Design the bar that holds the suction cups of a packing robot. It picks up a row of drink cartons up to 550 mm long. Datum: the middle of the bar's top face; x across, y along the bar.

Above it sits the gripper's stem, with a foot 128 mm long and 64 mm wide. Four M6 screws come down at x ±18, y ±54, and vacuum arrives through a 22 mm port in the middle, sealed by an O-ring of 2.5 mm cord in the foot's groove, 34 mm across and 1.9 mm deep. The screws hold in bought M6 rivet nuts, closed at the end and with small heads. A bought plug is bonded into each end of the bar and reaches 14 mm in.

The cups are bought: 40 mm bellows type, G1/8 male thread 7.5 mm long, 42 N each at -0.6 bar, with a flow check valve that chokes a cup which hangs free. Those on a full 550 mm row must hold 300 N at least 2.5 times over. The bar's weight counts against the robot's 10 kg, so keep it near 2 kg. Yearly quantity 1,500.

A hollow bar can be its own vacuum duct, which saves a hose to each cup. Aluminium box section, 60 x 50 x 5 mm, is sawn to 660 mm and weighs 1.8 kg. It is then drilled, countersunk, tapped and anodised.

2.5 times 300 N asks for 18 cups. Of 24, twenty land on a 550 mm row (840 N); the rest serve one off centre. In one line they would need about a metre. They stand zigzag instead, 17 mm either side of the middle and 26 mm apart along the bar. Neighbours are then 42.8 mm apart, so the 40 mm cups don't touch, and the row spans 638 mm.

Strength doesn't set the wall: half the load bends the bar with about 25 N·m, or 2 MPa. The threads do, because 5 mm gives each cup 5.5 turns. The top wall has 9 mm holes for rivet nuts, since no nut can be held inside. With plain mouths, heads about 0.5 mm thick would hold the foot off the bar and leave the O-ring 0.1 mm of its 0.6 mm squeeze, so the port could leak. The four mouths are therefore countersunk at 90 degrees to 11 mm, so that no head stands proud.

The model, in FreeCAD:

```python
"""Gripper bar. The origin is the middle of the bar and z points down to the cups, so the brief's datum lies at z = -25."""

import FreeCAD as App
import Part
from FreeCAD import Vector

CENTRE = (0, 0)
CUP_THREAD = 9.73
BAR = (60, 50, 5)
BAR_LONG = 660
BAR_PORT = 22
STEM_SCREWS = [(x, y) for x in (-18, 18) for y in (-54, 54)]
CUP_COUNT = 24
CUP_ROW = 17
CUP_STEP = 26
CUPS = [(CUP_ROW * (-1) ** k, CUP_STEP * (k - (CUP_COUNT - 1) / 2)) for k in range(CUP_COUNT)]


def bore(shape, spots, d, a, b, lead=0):
    """A hole, with a lead-in chamfer at its mouth if it is a seat."""
    way = Vector(0, 0, b - a)
    shape = shape.cut([Part.makeCylinder(d / 2, abs(b - a), Vector(x, y, a), way) for x, y in spots])
    if lead:
        shape = shape.cut([Part.makeCone(d / 2 + lead, d / 2, lead, Vector(x, y, a), way) for x, y in spots])
    return shape


wide, high, wall = BAR
bar = Part.makeBox(wide, BAR_LONG, high, Vector(-wide / 2, -BAR_LONG / 2, -high / 2))
bar = bar.cut(Part.makeBox(wide - 2 * wall, BAR_LONG, high - 2 * wall, Vector(wall - wide / 2, -BAR_LONG / 2, wall - high / 2)))
bar = bore(bar, STEM_SCREWS, 9, -high / 2, 0, 1)  # rivet nuts; countersunk to 11 mm, so that their heads don't lift the stem's foot
bar = bore(bar, [CENTRE], BAR_PORT, 0, -high)
bar = bore(bar, CUPS, CUP_THREAD, 0, high)

result = bar
Part.show(result)
```
